Two of these carry the lid of a pool robot, 10,000 a year. Take the pin's axis as datum, x rearward and y up, in mm, lid shut.

The pin is a 4 mm coiled spring pin, up to 4.4 across when free, held in a fork 10.4 wide. The lid's underside is at y 23, with screw bosses for 3.9 screws at x −89 and −55, each 7 to either side of the middle. Between pin and lid a short housing wall hangs down, from x −20.1 to −17.1, with its top at y 25 and its lower edge at y 17.5. The bracket passes under it, must swing round it through 90° and then stop against its lower edge. Below the lid it has a pocket 14 wide, from x −52 to −5, with its floor at y −47.

Worst load: 50 N on the open lid's edge, 390 from the pin, shared by both brackets. Chlorinated water throughout.

The bracket has to pass round a wall whose far corner is 32 mm from the pin. A goose neck centred on the pin, with radii of 36 and 49 mm, clears it at every angle and stays within the pocket. The arm from pin to neck points down and forward; after 90° its side meets the wall's lower edge and stops the lid.

Each bracket takes 25 N × 390 mm = 9.8 N m. An I-section 10 wide and 13 deep, with 3 mm flanges and a 3.4 mm web, has a modulus of 253 mm³. That gives 39 MPa as a straight beam, and somewhat more inside the curve. Polypropylene with 30 % glass carries it and doesn't corrode.

It is moulded, parted in its middle plane, with a slide for the four screw holes. The foot is 65 × 26 × 4.4 mm, with a gusset to the neck. The eye is bored 4.5 mm, so it turns freely on the pin.

CAD program (CadQuery, mm):

```python
"""Hinge bracket."""

import math
import cadquery as cq

DRAFT = 1
WALL = 3  # the neck's flanges, and the fillet where it meets the arm
CLEAR = 4.4
# The pin, screws, seat and foot are given in the robot's axes: x along the pin, y rearward, z up
HINGE_Y = 193
HINGE_Z = 229
BRACKET_SCREWS, BRACKET_SEAT = [(x, y) for x in (-7, 7) for y in (104, 138)], 252  # x from the bracket's middle
NECK, NECK_HEEL, BRACKET_WIDTH, BRACKET_WEB = (36, 49), 243, 10, 3.4  # an I-section: 50 N on the open lid's edge make 43 MPa in it
BRACKET_FOOT, BRACKET_PLATE = (97, 162, 13), 4.4  # from, to, half its width; its thickness
PIN_BORE = 4.5


def lean(height, draft=DRAFT):
    return abs(height) * math.tan(math.radians(draft))


def polar(radius, angle, centre=(0, 0)):
    return centre[0] + radius * math.cos(math.radians(angle)), centre[1] + radius * math.sin(math.radians(angle))


def neck_outline(rim, top, z, by=0):
    """A hinge bracket's goose neck and arm below top, or what lies rim inside them; at height z, moved inward."""
    inner, outer, middle = NECK[0] + rim + by, NECK[1] - rim - by, sum(NECK) / 2
    top = top - by
    arm = (outer - inner) / 2  # half the arm's width
    hub = NECK[1] - middle + by if rim else arm  # the radius round the pin
    start = polar(math.sqrt(hub**2 - arm**2), NECK_HEEL)
    heel = polar(middle, NECK_HEEL)
    # the fillet between the arm and the inside of the neck
    r = WALL + rim + by
    swing = math.asin((arm + r) / (inner - r))
    bend = NECK_HEEL - math.degrees(swing)
    centre = polar(inner - r, bend)
    foot = polar((inner - r) * math.cos(swing), NECK_HEEL)
    return (
        cq.Workplane("XY", origin=(0, 0, z))
        .moveTo(-math.sqrt(outer**2 - top**2), top)
        .threePointArc(polar(outer, 180), polar(outer, NECK_HEEL))
        .threePointArc(polar(arm, NECK_HEEL + 45, heel), polar(arm, NECK_HEEL + 90, heel))
        .lineTo(*polar(arm, NECK_HEEL + 90, start))
        .threePointArc(polar(hub, NECK_HEEL if rim else NECK_HEEL - 180), polar(arm, NECK_HEEL - 90, start))
        .lineTo(*polar(arm, NECK_HEEL - 90, foot))
        .threePointArc(polar(r, (bend + NECK_HEEL + 90) / 2, centre), polar(inner, bend))
        .threePointArc(polar(inner, 180), (-math.sqrt(inner**2 - top**2), top))
        .close()
        .val()
    )


def stack(*outlines):
    """A solid ruled through outlines."""
    return cq.Workplane(obj=cq.Solid.makeLoft(list(outlines), True))


def hinge_bracket_shell():
    """Drawn about its pin: x to the rear, y up."""
    half, web, seat = BRACKET_WIDTH / 2, BRACKET_WEB / 2, BRACKET_SEAT - HINGE_Z
    toe, sole = BRACKET_FOOT[0] - HINGE_Y, seat - BRACKET_PLATE
    neck = stack(
        neck_outline(0, seat - 1, -half, lean(half, 0.5)),
        neck_outline(0, seat - 1, 0),
        neck_outline(0, seat - 1, half, lean(half, 0.5)),
    )
    pocket = stack(
        neck_outline(WALL, sole, web, lean(half - web)),
        neck_outline(WALL, sole, half),
    )
    plate = (
        cq.Workplane("XY")
        .moveTo(toe, sole)
        .lineTo(BRACKET_FOOT[1] - HINGE_Y, sole)
        .lineTo(BRACKET_FOOT[1] - HINGE_Y, seat)
        .lineTo(toe, seat)
        .close()
        .extrude(BRACKET_FOOT[2], taper=0.5)
        .mirror("XY", union=True)
    )
    gusset = (
        cq.Workplane("XY")
        .polyline([(toe + 2, sole + 1), polar(NECK[1] - 1, 180), polar(NECK[1] - 1, 156)])
        .close()
        .extrude(web, taper=DRAFT)
        .mirror("XY", union=True)
    )
    pin = cq.Workplane("XY").circle(PIN_BORE / 2).extrude(BRACKET_WIDTH, both=True)
    return neck.cut(pocket).cut(pocket.mirror("XY")).union(plate).union(gusset).cut(pin)


def bracket_holes():
    return (
        cq.Workplane("XZ", origin=(0, BRACKET_SEAT - HINGE_Z + 1, 0))
        .pushPoints([(y - HINGE_Y, x) for x, y in BRACKET_SCREWS])
        .circle(CLEAR / 2)
        .extrude(BRACKET_PLATE + 2)
    )


result = hinge_bracket_shell().cut(bracket_holes())
```
